A glue head is set by hand for height, swing and lean, and this piece holds all three settings on a fixed upright column of 17.95 mm. The head's pivot shank, 15.95 mm in diameter, lies horizontally with its axis 25 mm from the column's axis; it is 40.2 mm long between the pivot's 26 mm shoulder and a 24 mm washer, centred on the column. Two 3 mm pins stand 3.5 mm out of that shoulder, opposite each other at 10.5 mm from the shank's axis, and must limit the lean to 60 degrees, one pin moving from level on the column's side upwards. Height and lean must be released separately. A push of 100 N parallel to the shank, 178 mm from the column, must not turn the head, nor one across the shank, 179 mm below it, change the lean; 200 a year.

Two settings that release separately need two bores, each with its own slit and screw. A milled 6061 block of 59 x 40 x 25 mm holds both, with 8 mm of metal between the bores. The 40 mm width leaves the shank 0.2 mm of end play.

The push asks for 100 N × 178 mm = 18 N m at the column. An M6 screw at 10 N m pulls about 8.3 kN, and friction then holds 2 × 0.15 × 8.3 kN × 9 mm = 22 N m. The same pull on the 16 mm shank holds 20 N m against 18. Both margins are thin and need a test. The 10 N m also needs steel screws of class 8.8. The column's M6 x 20 is specified in stainless steel; in the usual grade A2-70 it takes about 7 N m, pulls 5.8 kN and holds only 16 N m against 18, so it must be changed to class 8.8 steel. The column's screw has about 10 mm of thread in the aluminium.

Two milled arcs, 3.2 mm wide and 4 mm deep, take the stop pins with 0.5 mm left below them. Their ends stop the lean at 0 and 60 degrees.

The model, in build123d:

```python
"""Column clamp."""

from collections import namedtuple
from math import hypot, radians, tan
from build123d import *

LEAD = 0.5  # lead-in chamfer
POINT = tan(radians(20))  # height of a 140 degree drill point over its radius
RUN_OUT = 2  # pitches drilled beyond a blind thread
SLIT = 1.5
Thread = namedtuple("Thread", "d pitch core clear")
M3, M4, M5 = Thread(3, 0.5, 2.5, 3.4), Thread(4, 0.7, 3.3, 4.5), Thread(5, 0.8, 4.2, 5.5)
M6 = Thread(6, 1, 5, 6.6)
COUNTERBORE = {M3: (5.8, 3), M4: (7.5, 4), M5: (9.5, 5), M6: (10.5, 6)}  # diameter, depth


def contour(*corners, bore=False):
    """A turned outline from bottom to top as (diameter, z); a third number chamfers that corner."""
    face = 10 if bore else -10
    row = [(corners[0][0] + face, corners[0][1]), *corners, (corners[-1][0] + face, corners[-1][1])]
    points = []
    for before, (d, z, *size), after in zip(row, row[1:], row[2:]):
        for other in (before, after) if size else ():
            part = size[0] / hypot((other[0] - d) / 2, other[1] - z)
            points.append((d + (other[0] - d) * part, z + (other[1] - z) * part))
        points += [] if size else [(d, z)]
    return points


COLUMN_D = 18
CLAMP_X0, CLAMP_X1, CLAMP_W, CLAMP_H = -44, 15, 40, 25
PIVOT_X, PIVOT_D, PIVOT_PINCH_X = -25, 16, -38
COLUMN_PINCH_Y, COLUMN_PINCH_THREAD = 13.5, 12.5
TILT_RANGE = 60
STOP_PIN_R = 10.5
STOP_SLOT = 3.2
STOP_SLOT_DEPTH = 4
STOP_TURNS = (0, 180)
STOP_SLOT_ARC = (0.5, TILT_RANGE - 0.5)


def facing(origin, way):
    """A place whose z axis looks along way."""
    return Location(Plane(origin, z_dir=way))


def half_section(outside, inside=None):
    inside = inside or [(0, outside[0][1]), (0, outside[-1][1])]
    points = list(dict.fromkeys((d / 2, 0, z) for d, z in [*outside, *reversed(inside)]))
    return Face(Wire.make_polygon(points))


def sink(*outline):
    """Takes a turned shape out of the piece at each of the current locations."""
    add(Solid.revolve(half_section(outline), 360, Axis.Z), mode=Mode.SUBTRACT)


def drilled(d, depth, point=False):
    sink((0, -depth - point * POINT * d / 2), (d, -depth), (d, 0))


def reamed(d, depth):
    sink(*contour((d, -depth, LEAD), (d, 0, LEAD), bore=True))


def tapped(thread, depth):
    floor = depth + RUN_OUT * thread.pitch
    sink((0, -floor - POINT * thread.core / 2), (thread.core, -floor), (thread.core, -depth), (thread.d, -depth), (thread.d, 0))


def counterbored(thread, depth):
    d, deep = COUNTERBORE[thread]
    sink((thread.clear, -depth), (thread.clear, -deep), (d, -deep), (d, 0))


def block(x, y, z, mode=Mode.ADD):
    """A box between limits on each axis."""
    add(Solid.make_box(x[1] - x[0], y[1] - y[0], z[1] - z[0], Plane((x[0], y[0], z[0]))), mode=mode)


def about(size):
    return -size / 2, size / 2


with BuildPart() as clamp:
    block((CLAMP_X0, CLAMP_X1), about(CLAMP_W), about(CLAMP_H))
    with Locations((0, 0, CLAMP_H / 2)):
        reamed(COLUMN_D, CLAMP_H)
    with Locations(facing((PIVOT_X, -CLAMP_W / 2, 0), (0, -1, 0))):
        reamed(PIVOT_D, CLAMP_W)
    block(about(SLIT), (0, CLAMP_W), about(CLAMP_H), Mode.SUBTRACT)
    with Locations(facing((CLAMP_X1, COLUMN_PINCH_Y, 0), (1, 0, 0))):
        counterbored(M6, CLAMP_X1)
    with Locations(facing((0, COLUMN_PINCH_Y, 0), (1, 0, 0))):
        tapped(M6, COLUMN_PINCH_THREAD)
    block((CLAMP_X0, PIVOT_X), about(CLAMP_W), about(SLIT), Mode.SUBTRACT)  # the tilt's slit and screw
    with Locations((PIVOT_PINCH_X, 0, CLAMP_H / 2)):
        drilled(M6.d, CLAMP_H / 2)
    with Locations((PIVOT_PINCH_X, 0, 0)):
        drilled(M6.clear, CLAMP_H / 2)
    with BuildSketch(Plane((PIVOT_X, -CLAMP_W / 2, 0), x_dir=(1, 0, 0), z_dir=(0, -1, 0))):
        for turn in STOP_TURNS:
            with BuildLine():
                arc = CenterArc((0, 0), STOP_PIN_R, turn + STOP_SLOT_ARC[0], STOP_SLOT_ARC[1] - STOP_SLOT_ARC[0])
            SlotArc(arc, STOP_SLOT)
    extrude(amount=-STOP_SLOT_DEPTH, mode=Mode.SUBTRACT)

result = clamp.part
```
